A wearable hip exoskeleton has a hollow metal bar across the wearer's back, open toward the wearer. We need the part that closes it and carries the belt. Datum: middle of the bar's flat rim; x to the wearer's right, y up, and z as the height above the rim, toward the wearer.

- Bar: M3 threads at x ±40, y ±17. Room on the rim: x ±47.3, y ±23.5.
- The bar twists with up to 20 N m. Closed, it encloses about 1,150 mm².
- Belt panel: lies at z 13.5, held by M3 screws at x ±10, y ±12, with up to 250 N in all. Belt wings 3 mm thick slide behind it, up to 14 mm from the middle.
- An antenna housing hangs under the lower edge on two 2 mm pegs, at x ±42.5, z 5.3. Its 1.13 mm cable, with a plug that needs a 3.2 mm hole, comes from the bar's sealed room, x ±38.
- Sweat and rain; 3,000 a year.

The plate has to carry shear, or the bar twists like an open channel. The shear flow is 20,000/(2 × 1,150) = 8.7 N/mm, only about 4 MPa in a 2 mm wall. The screws matter more: along the 80 mm between them each takes about 350 N. Countersunk heads centre themselves in the plate, so it can't creep in clearance holes.

I die-cast it in A380, because bosses, ribs and rim then come in one shot. It is a tray of about 93 × 46 mm with a 1.3 mm rim, 10.5 deep, which leaves the wings their 3 mm. Four 6 mm bosses rise to 13.5 and end 13 mm from the middle, clear of the wings. Their threads are blind, so no water enters there. Two ribs each way tie the bosses to the rim.

The cable hole, 3.2 mm, is at x -32, y -19, inside the sealed room and clear of the nearest screw head. A second one leads through the lower rim to the antenna. A grommet seals the first round the cable, and a bead of sealant on the bar's rim seals the plate; it is renewed after service.

CAD program (CadQuery, mm):

```python
"""Back plate. Closes the bar's middle to a box, with countersunk screws that carry its shear, and holds the belt. x and y are the brief's, but z runs to the back: the bar's rim is at z = BAR_FRONT, about 155, and the brief's height is BAR_FRONT - z."""

import math
import cadquery as cq

M3_CLEAR = 3.2
M3_HEAD = 6.72
BAR_FRONT = 155.02
BAR_END = 47.307  # half the length of the bar's open middle
BAR_HALF = 23.5
BACK_WALL = 2
BACK_RIM = 1.3
BACK_SCREWS = [(y, z) for y in (-40, 40) for z in (-17, 17)]
BELT_SCREWS = [(y, z) for y in (-10, 10) for z in (-12, 12)]
POD_DEPTH = 10
POD_PEGS = 42.5
POD_PEG = (2, 1.2)
COAX_HOLE = 3.2
COAX_AT = (-32, -19)
COAX_DROP = -1.5
BELT_BACK = 143
BELT_THICK = 3


def sin(degrees):
    return math.sin(math.radians(degrees))


def tapped(diameter, pitch, thread, depth):
    """A blind thread at its major diameter, with the tap drill's hole under it."""
    r, core = diameter / 2, (diameter - pitch) / 2
    corners = [(0, 0.3), (r, 0.3), (r, -thread), (core, -thread), (core, -depth), (0, -depth - 0.6 * core)]
    return cq.Workplane("XZ").polyline(corners).close().revolve(360, (0, 0), (0, 1)).val()


def boss(diameter, height, angle):
    """A drafted post of that diameter at z = 0, which grows toward its root at z = height."""
    return cq.Solid.makeCone(diameter / 2, diameter / 2 + height * sin(angle), height)


def rib(plane, half_length, thick, low, height):
    """A wall along the plane's normal that stands on its free edge, at z = low, and grows thicker upward by a degree a side."""
    foot, root = thick / 2, thick / 2 + height * sin(1)
    corners = [(-foot, low), (foot, low), (root, low + height), (-root, low + height)]
    return cq.Workplane(plane).polyline(corners).close().extrude(half_length, both=True)


BACK_HALF, BACK_FRONT, BELT_SEAT = BAR_HALF - 0.6, BELT_BACK + BELT_THICK / 2, BELT_BACK - BELT_THICK / 2
BACK_END = BAR_END - 0.6
# on the plate's drafted lower edge: y to the back, z down
POD = cq.Location((0, -BACK_HALF, BACK_FRONT), (1, 0, 0), -1) * cq.Location((0, 0, 0.2 + POD_DEPTH / 2), (1, 0, 0), 90)


def drafted_plate(wall, height):
    outline = cq.Sketch().rect(2 * (BACK_END - wall), 2 * (BACK_HALF - wall)).vertices().fillet(3 - wall)
    return cq.Workplane("XY", origin=(0, 0, BACK_FRONT)).placeSketch(outline).extrude(height, taper=1)


def facing_back(z):
    """A workplane at that height whose holes go toward +z."""
    return cq.Workplane(cq.Plane((0, 0, z), (1, 0, 0), (0, 0, -1)))


plate = drafted_plate(0, BAR_FRONT - BACK_FRONT).cut(drafted_plate(BACK_RIM, BAR_FRONT - BACK_FRONT - BACK_WALL))
plate = (
    plate.copyWorkplane(facing_back(BAR_FRONT - BACK_WALL))
    .pushPoints(BACK_SCREWS)
    .cskHole(M3_CLEAR, M3_HEAD, 90)
)

# they stand forward between the belt's wings
post = boss(6, BAR_FRONT - BELT_SEAT - 1, 1)
posts = (
    cq.Workplane("XY", origin=(0, 0, BELT_SEAT))
    .pushPoints(BELT_SCREWS)
    .eachpoint(lambda loc: post.moved(loc), True)
)
plate = plate.union(posts)

rib_size = (BACK_RIM, BACK_FRONT + 3, BAR_FRONT - BACK_FRONT - 4)
for x, y in (BELT_SCREWS[0], BELT_SCREWS[-1]):
    plate = plate.union(rib("XZ", BACK_HALF - BACK_RIM / 2, *rib_size).translate((x, 0, 0)))
    plate = plate.union(rib("YZ", BACK_END - BACK_RIM / 2, *rib_size).translate((0, y, 0)))

thread = tapped(3, 0.5, 7.5, 8.5)
plate = (
    plate.copyWorkplane(facing_back(BELT_SEAT))
    .pushPoints(BELT_SCREWS)
    .cutEach(lambda loc: thread.moved(loc), True)
)

pod = cq.Workplane(cq.Plane(POD))
plate = (
    plate.copyWorkplane(pod)
    .pushPoints([(-POD_PEGS, 0), (POD_PEGS, 0)])
    .hole(POD_PEG[0], BACK_RIM + 0.6)
)

# Through the plate's wall, where a grommet seals it, and through its rim into the pod.
plate = (
    plate.copyWorkplane(cq.Workplane("XY", origin=(0, 0, BAR_FRONT)))
    .pushPoints([COAX_AT])
    .hole(COAX_HOLE, BACK_WALL + 0.3)
)
plate = (
    plate.copyWorkplane(pod)
    .pushPoints([(COAX_AT[0], COAX_DROP)])
    .hole(COAX_HOLE, BACK_WALL + 0.3)
)

result = plate
```
